- Carries one propeller of a quadcopter: torque 0.05 N m, pull 2.8 N toward the propeller, 4,600 rpm.
- Datum: outer face of the bearing at the gear end; plus is toward the propeller.
- Bearings, 4 mm bore: 0 to 3 and 36.4 to 39.4 mm.
- Plastic gear, bore 4.0 mm: from 0 to -5.5. It must turn with the shaft and take the pull into the bearing.
- Plastic collar, 39.7 to 52 mm: bore 4.05 mm, with a flat 1.64 mm from the axis between 47 and 52. A 1.5 mm cross pin, square to that flat, is pressed through it at 49.6 and must find its way through the shaft.
- Propeller hub, bore 4.05 mm: 52 to 57. An M3 flange nut, 4.6 mm high, follows; its preload must not squeeze the hub.
- A cover closes the axis at 67 mm.
- 400,000 a year, assembled from the gear end.

At this volume a headed shaft wastes far less steel than one turned from bar with a head. So it is cold headed from 23MnB4 wire, with thread and knurl rolled, then ground where the bearings sit.

The 6 mm head is 1.2 mm thick and bears on the gear's hub, which passes the 2.8 N pull to the bearing. A 4.1 mm knurl grips the gear. The shank is 3.99 mm, a push fit in the bearings. Torsion in the round shank is only 16 x 50 / (π x 4³) = 4 MPa, which leaves ample margin for the flat and the cross hole.

A flat 0.4 mm deep runs from 47 to 57 mm. It turns the collar to the right angle, and its end stops the collar where the cross holes meet. The hole is 1.6 mm, so the pin passes freely and grips only the collar.

At 57 mm the shank steps down to M3. The nut tightens on that steel shoulder and not on the plastic hub.

The part in FreeCAD (millimetres):

```python
"""Rotor shaft, head up. The brief's datum lies at z = 69, and its plus points to -z."""

import FreeCAD as App
import Part
from FreeCAD import Vector

BEARING = (4, 8, 3)
GEAR_HUB_Z = 74.5
SHAFT_D, SHAFT_TIP_Z, SHAFT_NECK_Z, SHAFT_HEAD, SHAFT_THREAD_D = BEARING[0] - 0.01, 6, 12, (6, 1.2), 3
SHAFT_FLAT_X = 1.6
KNURL_D = 4.1
KNURL_Z = 69.5
CROSS_HOLE_D = 1.6
CROSS_PIN_Z = 19.4
COLLAR_WAIST_Z = 22


def shaft_profile(shank_d=SHAFT_D, thread_d=SHAFT_THREAD_D):
    """Threaded tip, the shoulder on which the nut seats, shank, knurl for the gear, and the head that takes the lift."""
    head_r, head_z = SHAFT_HEAD[0] / 2, GEAR_HUB_Z + SHAFT_HEAD[1]
    tip = [(0, SHAFT_TIP_Z), (thread_d / 2 - 0.2, SHAFT_TIP_Z), (thread_d / 2, SHAFT_TIP_Z + 0.35), (thread_d / 2, SHAFT_NECK_Z), (shank_d / 2, SHAFT_NECK_Z)]
    knurl = [(shank_d / 2, KNURL_Z), (KNURL_D / 2, KNURL_Z), (KNURL_D / 2, GEAR_HUB_Z)]
    return [*tip, *knurl, (head_r, GEAR_HUB_Z), (head_r, head_z - 0.3), (head_r - 0.3, head_z), (0, head_z)]


def shaft_flat():
    """What the flat takes off the shaft. It clocks the collar, and its end stops it where the cross holes line up."""
    root_z = SHAFT_NECK_Z - 1
    return Part.makeBox(SHAFT_D - SHAFT_FLAT_X, 2 * SHAFT_D, COLLAR_WAIST_Z - root_z, Vector(SHAFT_FLAT_X, -SHAFT_D, root_z))


def cross_hole(d, mouth_x):
    """The hole for the cross pin, with its countersink."""
    hole = turned((0, -5), (d / 2, -5), (d / 2, mouth_x - 0.3), (d / 2 + 0.3, mouth_x), (d / 2 + 0.3, 30), (0, 30))
    place = App.Placement(Vector(0, 0, CROSS_PIN_Z), App.Rotation(Vector(0, 1, 0), 90))
    return hole.transformed(place.toMatrix())


def turned(*profile):
    points = [Vector(r, 0, z) for r, z in profile]
    face = Part.Face(Part.makePolygon(points + points[:1]))
    return face.revolve(Vector(0, 0, 0), Vector(0, 0, 1), 360)


shaft = turned(*shaft_profile())
shaft = shaft.cut(shaft_flat())
shaft = shaft.cut(cross_hole(CROSS_HOLE_D, SHAFT_FLAT_X))

result = shaft.removeSplitter()
Part.show(result)
```
